A robot arm turns on this fixed foot. Heights count from its underside, which stands on a steel seat with six M10 threads on a 212 mm circle, evenly spaced from 30°, and two 8 mm dowels on that circle, standing 10 mm proud at 0° and 180°. Angles run anticlockwise, seen from above.

The turning drive's output flange enters from above, with its bearing 1 mm over the foot's mouth at 142 mm. The flange's rim is 170 mm across and sits 17 mm deep, with 14 radial M6 threads 8.5 mm below the mouth, evenly spaced from 12.9°. On a 61 mm radius it has a hole at 77.1° and a slot at 257.1° for two 10 mm dowels. Its middle has a 100 mm recess with screw heads and wires, which must stay open below. A 2 mm rubber band, reaching 17.8 mm below the mouth, will cover the radial screws.

A cable socket with an M24 × 1.5 thread and a 32 mm flange enters from the 180° side at 40 mm. In a power cut the shoulder's brake tips the foot with 1,440 N m at least, and with 1,870 N m if it holds 30 % more. The drive twists the foot with 1,120 N m. Build 300 a year.

Hollow, round and with a floor near the top, this shape suits a sand casting in A356 round one core. Turning it from solid would cut most of the metal away, and 300 a year would not pay for a die.

The wall is 6 mm. Its plain section bends with about 12 MPa under 1,870 N m. The foot is 235 mm across and 16 mm thick, and leaves the M10 heads 2.5 mm clear of the wall. At a sharp outer corner between wall and foot, a casting can tear as it cools and crack under load, so this corner has a 2 mm fillet. It ends about 0.5 mm short of the heads; a 3 mm one would run under them.

At the top, a socket bored to 170 mm takes the flange. Its 6 mm skirt has 14 countersunk holes, so the screws lie below the surface and the rubber band passes over them. The dowels are pressed into a 10 mm floor with a 104 mm opening.

The cable socket needs a flat seat on a round wall, so a 34 mm flat is milled about 2 mm deep. About 4 mm of thread remains there. Seats and holes are machined; the outside is painted.

The model, in build123d:

```python
"""Base."""

from dataclasses import dataclass, replace
from math import radians, sin, tan
from types import SimpleNamespace as Sizes
from build123d import *

SHOULDER_HEIGHT = 230  # the shoulder joint's axis above the foot's underside
JOINT_GAP = 1
PITCH = {2.5: 0.45, 3: 0.5, 4: 0.7, 5: 0.8, 6: 1, 8: 1.25, 10: 1.5, 12: 1.75}
CLEARANCE = {2.5: 2.9, 3: 3.4, 4: 4.5, 5: 5.5, 6: 6.6, 8: 9, 10: 11, 12: 13.5}
SUNK_HEAD = 2.24  # ISO 10642, times the thread
END_FLOAT = 0.2
EDGE = 0.5  # lead-in on turned corners
PIN_GAP = 0.5
BOARD_T = 1.6


def rear_set(**sizes):
    """What stands behind a motor, with its levels above the rear plate's floor."""
    r = Sizes(**{"clutch": None, **sizes})
    r.guard = r.well[1]
    r.board_lift = r.guard + r.post
    r.z_tube_bearing = r.hub.end - 1 - r.tube_bearing[2]
    if c := r.clutch:
        c.z_catch = r.hub.flange[1] + c.lining
        c.z_ring = c.z_catch + r.catch_t + c.lining
        c.z_wave = c.z_ring + c.ring_t
        c.z_shim = c.z_wave + c.wave_height
        c.z_clip = c.z_shim + c.shim[1] + c.ring_t
        r.pin_top = c.z_catch - PIN_GAP
        r.stroke = r.guard - r.pin_top
    return r


DISC_BRAKE = Sizes(d=110, bore=58, height=14.5, magnet=8, plate=2, disc=(88, 2.5), gap=0.1, hub_play=0.1, pcd=100, screws=4, screw=(4, 14), lead_z=11, grams=(700, 45))
DISC_BRAKE.z_disc = DISC_BRAKE.height - DISC_BRAKE.plate - DISC_BRAKE.gap - DISC_BRAKE.disc[1]
LARGE = rear_set(
    name="Large", journal=35, seat=34, core=40, collar=44, shaft_bore=26, shaft_tail=8, bearing=(35, 55, 10), bearing_type="6907-2RS", seal=(35, 47, 7), lip=2, boss_wall=4, boss_gap=1,
    tube=(25, 2), tube_seal=(25, 35, 4), tube_bearing=(25, 37, 7), tube_bearing_type="6805-2RS",
    plate_d=142, plate_pilot=115, plate_rim=16, plate_spigot=3, well=(DISC_BRAKE.d, DISC_BRAKE.magnet), plate_screw=(4, 35), plate_screw_angles=(15, 105, 225, 315),
    post_r=65, posts=6, post_thread=4, post_hex=7, post=15, board_d=142, board_hole=26, rack_lift=15,
    hub=Sizes(nose=41, d=54, flange=(0.5, 13.5), sleeve=42, flats=44, end=17), brake_ohms=115, board_notch=(8, 55.5),
    ring_skirt=15, ring_top=19.5, motor_ring=(38, 52), output_ring_d=36,
    # Blind-mate connectors between the rear plate and the board; each pin's place across, and its hole in the board
    plugs=[Sizes(name="motor", rating="3 poles, 60 A", angle=60, r=66, w=21, t=8, corner=4, nose=6, pins=((-6.5, 2.7), (0, 2.7), (6.5, 2.7)))], lead_way=(12, 38, 7),
    # Leads: 48 V and 0 V of 6 mm2 and the control cable, their lanes, their sockets toward the shaft, the wrists and the stub, and the motor's of 4 mm2
    wires=(4, 4, 3), guard_bore=12, bend=12.5, lanes=(4, 0, -3.5), socket_z=6, socket_r=48, socket_angles=(240, 240, 240), socket_ys=(3.6, -3.6, -15), outlet_ys=(19.5, 14.5, -15),
    stub_pads=((52, 2.6), (52, -4.6), (52, -16)), motor_lead=3.4, brake_socket=(-59.5, 17))
RACK = Sizes(t=1.5, hole=30, ring=62, arm=10, tie_hole=3.2, tie_span=15, tie_r=22, tie=(2.5, 1))


def drive(**sizes):
    """One size of gear and motor, with the levels at which its parts stand."""
    g = Sizes(**{"flange": sizes["name"] + " output flange", "inset": 0, "overhang": 0, "spline_screw": None, **sizes})
    r = g.rear
    g.z_gear = g.bearing_w + g.gear_length
    g.z_spline = g.z_gear - g.spline_w - END_FLOAT * bool(g.inset)
    g.z_cam = g.z_gear - 1 - g.cam_w
    g.z_web = g.z_gear - g.inset
    g.z_spacer = g.z_web if g.inset else g.z_spline
    g.z_can = g.z_web + g.web_t
    g.z_bearing = g.z_gear + r.seal[2] + r.lip
    g.bearing_boss = (r.bearing[1] + 2 * r.boss_wall, g.z_bearing + r.bearing[2])
    g.z_stator = g.bearing_boss[1] + 1 - g.overhang
    g.z_rear_bearing = g.z_stator + g.stator[2] + 1
    g.z_plate = g.z_rear_bearing + r.bearing[2] + r.lip
    g.z_can_end = g.z_plate - r.plate_rim
    g.z_board = g.z_plate + r.board_lift
    g.flange_t = g.socket + JOINT_GAP
    g.ring_w = g.socket + 0.8
    return g


SIZES_45 = dict(
    name="Size 45", rear=LARGE, ratio=160, rated=750, peak=1120, motor="1500 W, 6 Nm rated, 9 Nm peak, 3200 rpm with field weakening", brake=9,
    d=160, pcd=140, screw=(8, 90), screw_seat=12, bearing_w=22, race_d=112, cup_d=114.3, gear_length=57, spline_d=155, spline_pcd=140, spline_w=19, cam_w=17, boss=(72, 14),
    spacer_bore=122, web_t=10, web_bore=124, keeper=(6, 80), keeper_seat=8, stack_dowel=(4, 40), spacer_dowel=(4, 10),
    hub_pilot=36, hub_pcd=54, hub_screw=(12, 45), hub_dowel=(4, 30), hub_dowel_r=31, hub_t=9, recess_d=100, spigot=140, socket=17, rim_thread=6, rim_screws=14, dowel=(10, 16), dowel_r=61, ring_t=2,
    stator=(115, 80, 54), end_turns=7, overhang=14, can_flange=(160, 14), can_waist=128,
    grams=dict(spline=1100, cup=480, cam=880, outer=1500, inner=1320, stator=1390, rotor=800))
SIZE_45 = drive(**SIZES_45)
SIZE_32 = drive(
    name="Size 32", rear=LARGE, ratio=100, rated=280, peak=430, motor="900 W, 3.5 Nm rated, 5.8 Nm peak", brake=5.5,
    d=138, pcd=125, screw=(5, 65), screw_seat=11, bearing_w=20, race_d=96, cup_d=82, gear_length=42, spline_d=110, spline_pcd=100, spline_w=14, cam_w=13, boss=(52, 10), inset=4, spline_screw=(5, 20),
    spacer_bore=112, rib=(88, 8), web_t=8, web_bore=110, keeper=(5, 55), keeper_seat=10, stack_dowel=(4, 20), spacer_dowel=(4, 10),
    hub_pilot=26, hub_pcd=40, hub_screw=(8, 35), hub_dowel=(3, 28), hub_dowel_r=22.5, hub_t=7, recess_d=92, spigot=126, socket=15, rim_thread=5, rim_screws=14, dowel=(8, 16), dowel_r=55, ring_t=2,
    stator=(115, 80, 40), end_turns=7, can_flange=(138, 16), can_waist=125,
    grams=dict(spline=400, cup=175, cam=330, outer=1050, inner=930, stator=1000, rotor=650))
BASE_DRIVE = drive(**{**SIZES_45, "flange": "Base output flange", "spigot": 170, "brake": SIZE_32.brake})
RIM_SCREW_SINK = 0.3  # below the face that covers a countersunk head
LARGE_LID = Sizes(name="Large lid", d=192, wall=5, height=22, top=4, edge=10, lip=(2.5, 5), cord=2, rear=LARGE, screw=(4, 10))
SOCKET_FLOOR = 10


def housing(lid_post, **sizes):
    """A T housing: its barrel holds a drive, and its stub, `reach` from the axis and `front` from the front face, takes a tube end or the next drive's flange."""
    h = Sizes(**{"nose": None, "end": None, "takes": None, "window": False, "lid_post": lid_post, **sizes})
    r = h.drive.rear
    h.d, h.wall = h.lid.d, h.lid.wall
    h.z_lid_post = h.drive.z_board + BOARD_T + (r.rack_lift + RACK.t if r.rack_lift else 0)
    h.length = h.z_lid_post + lid_post + h.lid.top - h.lid.height
    return h


BASE_HOUSING = housing(name="Base housing", drive=BASE_DRIVE, lid=LARGE_LID, lid_post=8, front=87, reach=118, stub=162, neck=104, takes=SIZE_45, rim_screw=20)
BASE = Sizes(foot=(235, 16), lower_d=191, upper_d=186, wall=6, floor=SOCKET_FLOOR, neck=104, foot_bore=165, pcd=212, screw=(10, 30), screws=6, dowel=(8, 20), rim_screw=16,
             takes=BASE_DRIVE, socket_z=40, socket_flat=(34, 2.5), socket_thread=(24, 1.5))
BASE.height = SHOULDER_HEIGHT - BASE_HOUSING.front - JOINT_GAP


def contour(corners, edge=EDGE):
    """A turned section from its corners (diameter, z) or (diameter, z, radius). Square outside corners get a lead-in. Gives (start, end, arc centre or None) in radius and z."""
    points = [Vector(c[0] / 2, c[1]) for c in corners]
    area = sum(a.cross(b).Z for a, b in zip(points, points[1:] + points[:1]))
    nodes = []
    for i, p in enumerate(points):
        back, on = points[i - 1] - p, points[(i + 1) % len(points)] - p
        u, v = back.normalized(), on.normalized()
        if len(corners[i]) > 2 and corners[i][2]:
            half = radians(u.get_angle(v)) / 2
            run = corners[i][2] / tan(half)
            nodes += [(p + u * run, p + (u + v).normalized() * (corners[i][2] / sin(half))), (p + v * run, None)]
        elif len(corners[i]) == 2 and p.X > 0 and abs(u.dot(v)) < 1e-6 and v.cross(u).Z * area > 0 and min(back.length, on.length) > 0.6:
            run = min(edge, 0.3 * min(back.length, on.length))
            nodes += [(p + u * run, None), (p + v * run, None)]
        else:
            nodes.append((p, None))
    return [(a, b, centre) for (a, centre), (b, _) in zip(nodes, nodes[1:] + nodes[:1])]


def section(corners, edge=EDGE):
    """The face of a turned section, in the XZ plane."""
    edges = [Edge.make_three_point_arc(a, c + ((a + b) / 2 - c).normalized() * (a - c).length, b) if c else Edge.make_line(a, b) for a, b, c in contour(corners, edge)]
    return Plane.XZ * Face(Wire(edges))


@dataclass
class Holes:
    """Like holes. Each spot is a mouth, with its z pointing out of the metal."""
    spots: list
    d: float
    depth: float
    through: bool = False
    thread: float = 0
    thread_depth: float = 0
    pitch: float = 0
    sink: float = 0
    counterbore: tuple = None
    reamed: bool = False


def tapped(spots, thread, engaged, through=False, pitch=None):
    pitch = pitch or PITCH[thread]
    thread_depth = engaged if through else round(engaged + 2 * pitch, 1)
    return Holes(spots, round(thread - pitch + 0.001, 1), thread_depth if through else round(thread_depth + 2 * pitch, 1), through, thread, thread_depth, pitch)


def clear(spots, thread, depth, **more):
    return Holes(spots, CLEARANCE[thread], depth, True, **more)


def dowelled(spots, dowel, slip=False):
    return Holes(spots, dowel[0] + (0.02 if slip else -0.01), dowel[1] / 2 + 0.5 * slip, reamed=True)


def drill(holes):
    """Cuts holes in the part that is being built."""
    for h in holes:
        above = 1 if h.sink else 0.2
        steps = [(0, -h.depth)] if h.through else [(h.d, -h.depth), (0, -h.depth - 0.3 * h.d)]
        if h.thread:
            steps = [(h.thread, -h.thread_depth)] + [(h.d, -h.thread_depth)] * (not h.through) + steps
        else:
            steps = [(h.d, -h.depth)] * h.through + steps
        if h.sink:
            steps = [(h.sink + 2 * above, above), (h.d, -(h.sink - h.d) / 2)] + steps
        if h.counterbore:
            steps = [(h.counterbore[0], -h.counterbore[1]), (h.d, -h.counterbore[1])] + steps
        with Locations(*h.spots):
            add(Solid.revolve(section([(*s, 0) for s in [(0, above), *[(steps[0][0], above)] * (not h.sink), *steps]]), 360, Axis.Z), mode=Mode.SUBTRACT)


FLIP = Rot(180, 0, 0)


def at_angles(r, z, angles, up=True):
    return [Rot(0, 0, a) * Pos(r, 0, z) * (Location() if up else FLIP) for a in angles]


def spaced(count):
    """Even angles that leave the x axis free."""
    return [(k + 0.5) * 360 / count for k in range(count)]


def circle_of(pcd, z, count, up=True):
    return at_angles(pcd / 2, z, spaced(count), up)


def round_rim(d, z, count):
    return [Rot(0, 0, a) * Pos(d / 2, 0, z) * Rot(0, 90, 0) for a in spaced(count)]


def moved(frame, holes):
    return [replace(h, spots=[frame * s for s in h.spots]) for h in holes]


def dowel_angles(g):
    """Two dowels, opposite and between the rim's screws, carry the joint's torque."""
    first = g.rim_screws // 4 * 360 / g.rim_screws
    return first, first + 180


def ring_seat(d, g):
    return d - 2 * g.ring_t


def socket_holes(g, d):
    """For the flange of drive g, in a socket that is d across outside and whose mouth is z = 0."""
    wall, pins = (ring_seat(d, g) - g.spigot) / 2, dowelled(at_angles(g.dowel_r, -g.socket, dowel_angles(g)), g.dowel)
    return [clear(round_rim(ring_seat(d, g), -g.socket / 2, g.rim_screws), g.rim_thread, wall + 1, sink=SUNK_HEAD * g.rim_thread + 2 * RIM_SCREW_SINK),
            replace(pins, depth=SOCKET_FLOOR, through=True) if g.rear is LARGE else pins]


def base_profile(b=BASE):
    g, floor = b.takes, b.height - b.takes.socket
    seat, under = ring_seat(b.upper_d, g), floor - b.floor
    return [(b.foot_bore, 0), (b.foot[0], 0), b.foot, (b.lower_d, b.foot[1], 2), (b.upper_d, b.height - g.ring_w, 0), (seat, b.height - g.ring_w), (seat, b.height), (g.spigot, b.height), (g.spigot, floor),
            (b.neck, floor, 0), (b.neck, under, 0), (b.upper_d - 2 * b.wall, under, 10), (b.lower_d - 2 * b.wall, b.foot[1], 4), (b.foot_bore, b.foot[1] - 3, 0)]


def base_socket_spot(b=BASE):
    return Pos(b.socket_flat[1] - b.lower_d / 2, 0, b.socket_z) * Rot(0, -90, 0)


def base_holes(b=BASE):
    return [clear(circle_of(b.pcd, b.foot[1], b.screws), b.screw[0], b.foot[1]), Holes(at_angles(b.pcd / 2, 0, [0, 180], up=False), b.dowel[0] + 0.2, b.dowel[1] / 2 + 1),
            *moved(Pos(0, 0, b.height), socket_holes(b.takes, b.upper_d)), tapped([base_socket_spot()], b.socket_thread[0], b.wall + 1, True, b.socket_thread[1])]


b = BASE

with BuildPart() as base:
    revolve(section(base_profile()), Axis.Z)
    with BuildSketch(Plane(base_socket_spot())):
        Circle(b.socket_flat[0] / 2)
    extrude(amount=b.socket_flat[1] + 1, mode=Mode.SUBTRACT)
    drill(base_holes())

result = base.part
```
